The tower of a measuring machine needs a cover for its top and back. It rides on a moving carriage, so weight counts.

Coordinates: x forward, z up, y = 0 in the tower's middle.
- The front cover's face is at x = 103, its vertical corners have a 12 mm radius, and it ends at z = 607.9. The new cover lies over it with a 0.6 mm seam.
- Flat side sheets, with outer faces at y = ±59, are welded to it.
- It ends below at z = 207, 3 mm lower than the top edges of the shoulder covers beside it.
- Inside, a plate reaches back to x = -47 at z = 565, a lead that bends down round its rear edge reaches x = -51.5 at z = 560, and cables reach x = -86 at z = 295.
- A 50 W motor between z = 465 and 559 must lose its heat to the rear.
- In plain view; 40 a year.

The inside is shallow at the top and deep lower down, so one sloping sheet covers it with less bulk than an upright box. The back runs from x = -106 at the bottom to -48 at the top, clear of both plate and cables.

Top and back are one piece of 1.5 mm 5052, laser-cut and folded once, by about 82°. This leaves no seam between top and back, and 5052 both bends and welds well. The top is 118 mm wide, flush with the side sheets, and its front corners have the 12 mm radius of the cover below.

Five upright slots of 60 x 6 mm, centred at z = 555, open the back from the motor's upper half to above it, where warm air gathers. They are cut with the blank and cost no extra operation.

The part in CadQuery (millimetres):

```python
"""Tower back."""

import math
import cadquery as cq


def polar(length, degrees):
    return length * math.cos(math.radians(degrees)), length * math.sin(math.radians(degrees))


HEIGHT = 1800
COVER_T = 1.5
VENT = (60, 6)
VENT_PITCH = 16
TABLE_Z = 752
LEG_TOP = 438
BEAM_Z = TABLE_Z + LEG_TOP
HOOD_VENTS = 5
HOOD_VENT_Z = 555
TOWER_HALF = 59
TOWER_FRONT = 103
TOWER_R = 12
TOWER_BACK = (-106, -48)
TOWER_TOP = HEIGHT - BEAM_Z
SHOULDER_Z = (195, 210)


def between(a, b, z):
    """x of the line from a to b, both (x, z), at the height z."""
    return a[0] + (b[0] - a[0]) * (z - a[1]) / (b[1] - a[1])


HOOD_LOW = SHOULDER_Z[1] - 3
HOOD_LEAN = math.degrees(math.atan2(TOWER_BACK[1] - TOWER_BACK[0], TOWER_TOP - COVER_T - HOOD_LOW))

t, half = COVER_T, TOWER_HALF
x, z = TOWER_BACK[1] + t + t * math.tan(math.radians(45 - HOOD_LEAN / 2)), TOWER_TOP - t


def bend(radius, degrees):
    """The point (x, z) of the bend between the top and the back, at a radius and an angle."""
    dx, dz = polar(radius, degrees)
    return x + dx, z - t + dz


back, middle = 180 - HOOD_LEAN, 135 - HOOD_LEAN / 2
inner, outer = bend(t, back), bend(2 * t, back)
down = polar(1, 270 - HOOD_LEAN)
reach = (TOWER_BACK[0] + t - inner[0]) * down[0] + (HOOD_LOW - inner[1]) * down[1]

cover = (
    cq.Workplane("XZ")
    .moveTo(TOWER_FRONT, z)
    .lineTo(TOWER_FRONT, TOWER_TOP)
    .lineTo(x, TOWER_TOP)
    .threePointArc(bend(2 * t, middle), outer)
    .lineTo(outer[0] + reach * down[0], outer[1] + reach * down[1])
    .lineTo(inner[0] + reach * down[0], inner[1] + reach * down[1])
    .lineTo(*inner)
    .threePointArc(bend(t, middle), (x, z))
    .close()
    .extrude(half, both=True)
    .edges("|Z")
    .fillet(TOWER_R)
)

vents = (between((TOWER_BACK[0], HOOD_LOW), (TOWER_BACK[1], TOWER_TOP), HOOD_VENT_Z), 0, HOOD_VENT_Z)
slots = (
    cq.Workplane(cq.Plane(vents, (0, 1, 0), (1, 0, -math.tan(math.radians(HOOD_LEAN)))))
    .rarray(VENT_PITCH, 1, HOOD_VENTS, 1)
    .slot2D(*VENT, 90)  # the ram motor's heat leaves here
    .extrude(4 * t, both=True)
)

result = cover.cut(slots)
```
